- A screen between a robot's upright swing motor and the cables that rise beside it, so that they cannot lean on the hot case.
- Datum: turret floor, swing axis; x forward, y left, z up.
- Motor: axis at x = -160, flange 174 mm square, body 160 mm, top at z = 302. Its hot metal case ends at z = 227, and a plastic cap stands on it.
- Cable tube: its collar is centred on the swing axis, 128 mm across, and ends at z = 16. Twelve lines come up through it. The swing motor's own pair runs left and turns back to the motor at y = 188, about 100 mm up. The other ten are held clear of the motor: six by a clamp ahead of the tube, and a pair by a grommet in each side wall.
- Fixing: a milled pad on the floor with two M6 threads at (-36, 100) and (-36, 160).
- Room: a crank sweeps overhead from z = 380.
- Load: cables leaning on it, and a hand during service.
- 600 a year, in a dusty hall.

A thin upright wall with a foot is enough, so this is one laser-cut blank of 3 mm S235 with a single bend, painted.

The wall stands at x = -62, 11 mm clear of the motor's flange. The foot turns forward, away from the motor, so both screws can be reached from the cable side. It is 40 mm long and 100 mm wide.

The sheet rises to 334 mm, below the crank's sweep. In front of the motor, which reaches y = 80, its sloped edge is only 236 to 295 mm up. That is below the motor's top at 302, but above the hot case, which ends at 227. The sheet spans from y = 5 to 180, the side on which the motor's own lines pass. It leaves the right half of the motor bare, as the lines there are held clear of it. Its lower inner corner is cut away, from 55 mm up at the foot to 95 mm at the inner edge. Without this, the sheet would stand across the cable tube's collar, which reaches 64 mm from the axis. The upper inner corner is sloped. The corners beside the cables are rounded by 10 to 30 mm. Cables and hands also meet the cut edges themselves, and the motor's own lines turn closely round the outer one. Left sharp from the laser, they could cut jackets and fingers, so they are broken by 0.3 mm all round the outline, on both faces of the sheet, before painting.

CAD program (build123d, mm):

```python
"""Motor guard."""

import math
from collections import namedtuple
from build123d import *

Screws = namedtuple("Screws", "m length points head face")  # the head bears at z = head, the thread starts at z = face; both count from the robot's base face, 428 below the turret floor, where this part has its z = 0
UP = Plane.XY
RIGHT = Plane.XZ
AHEAD = Plane.YZ


def grid(xs, ys):
    return tuple((x, y) for x in xs for y in ys)


CLEAR = {3: 3.4, 4: 4.5, 5: 5.5, 6: 6.6, 8: 9, 10: 11, 12: 13.5, 16: 17.5, 20: 22}
EDGE_BREAK = 0.3  # on cut edges that a hand meets
FLOOR_Z = 428
MOTOR_GUARD, MOTOR_GUARD_X, MOTOR_GUARD_FOOT, MOTOR_GUARD_T = ((80, 6), (180, 6), (180, 334, 10), (140, 334, 30), (5, 247, 20), (5, 95, 10), (80, 55, 10)), -62, 40, 3
MOTOR_GUARD_SCREWS = Screws(6, 12, grid((MOTOR_GUARD_X + 26,), (100, 160)), FLOOR_Z + MOTOR_GUARD_T, FLOOR_Z)


def on(plane, z=0, angle=0, at=(0, 0), flip=False):
    """A place along the z of a plane."""
    return plane.location * Pos(*at, z) * Rot(0, 0, angle) * Rot(180 * flip, 0, 0)


def rod(d, z0, z1, plane=UP, at=(0, 0)):
    return Solid.make_cylinder(d / 2, abs(z1 - z0), Plane(on(plane, min(z0, z1), at=at)))


def rounded(corners):
    """A face from corners (x, y) or (x, y, radius)."""
    ends = []
    for before, here, after in zip(corners[-1:] + corners[:-1], corners, corners[1:] + corners[:1]):
        p, r = Vector(*here[:2]), here[2] if len(here) > 2 else 0
        a, b = (Vector(*before[:2]) - p).normalized(), (Vector(*after[:2]) - p).normalized()
        half = math.radians(a.get_angle(b)) / 2
        ends.append((p + a * (r / math.tan(half)), p + (a + b).normalized() * (r / math.sin(half) - r), p + b * (r / math.tan(half))) if r else (p, p, p))
    edges = []
    for arc, following in zip(ends, ends[1:] + ends[:1]):
        edges += [Edge.make_three_point_arc(*arc)] if arc[0] != arc[2] else []
        edges.append(Edge.make_line(arc[2], following[0]))
    face = Face(Wire(edges))
    return face if face.normal_at().Z > 0 else rounded(corners[::-1])


def prism(corners, z0, z1, plane=UP):
    return Solid.extrude(on(plane, z0) * rounded(corners), plane.z_dir * (z1 - z0))


def take(*solids):
    add(list(solids), mode=Mode.SUBTRACT)


def sharp_edges(piece):
    """Those where faces meet squarely, not where one runs on smoothly into a rounding or a bend."""
    faces = [(face.normal_at(), face.edges()) for face in piece.faces()]
    sides = [(edge, [normal for normal, edges in faces if any(edge.is_same(e) for e in edges)]) for edge in piece.edges()]
    return [edge for edge, (a, b) in sides if abs(a.dot(b)) < 0.1]


t, x, (near, _), (far, _) = MOTOR_GUARD_T, MOTOR_GUARD_X, *MOTOR_GUARD[:2]
with BuildPart() as guard:
    add(prism(MOTOR_GUARD, x, x + t, AHEAD))
    add(prism(((x, 0, 2 * t), (x + MOTOR_GUARD_FOOT, 0), (x + MOTOR_GUARD_FOOT, t), (x + t, t, t), (x + t, 4 * t), (x, 4 * t)), -far, -near, RIGHT))
    chamfer(sharp_edges(guard), EDGE_BREAK)  # before the holes, whose rims lie under the screws' heads and on the pad
    take(*[rod(CLEAR[MOTOR_GUARD_SCREWS.m], 0, t, at=at) for at in MOTOR_GUARD_SCREWS.points])

result = guard.part
```
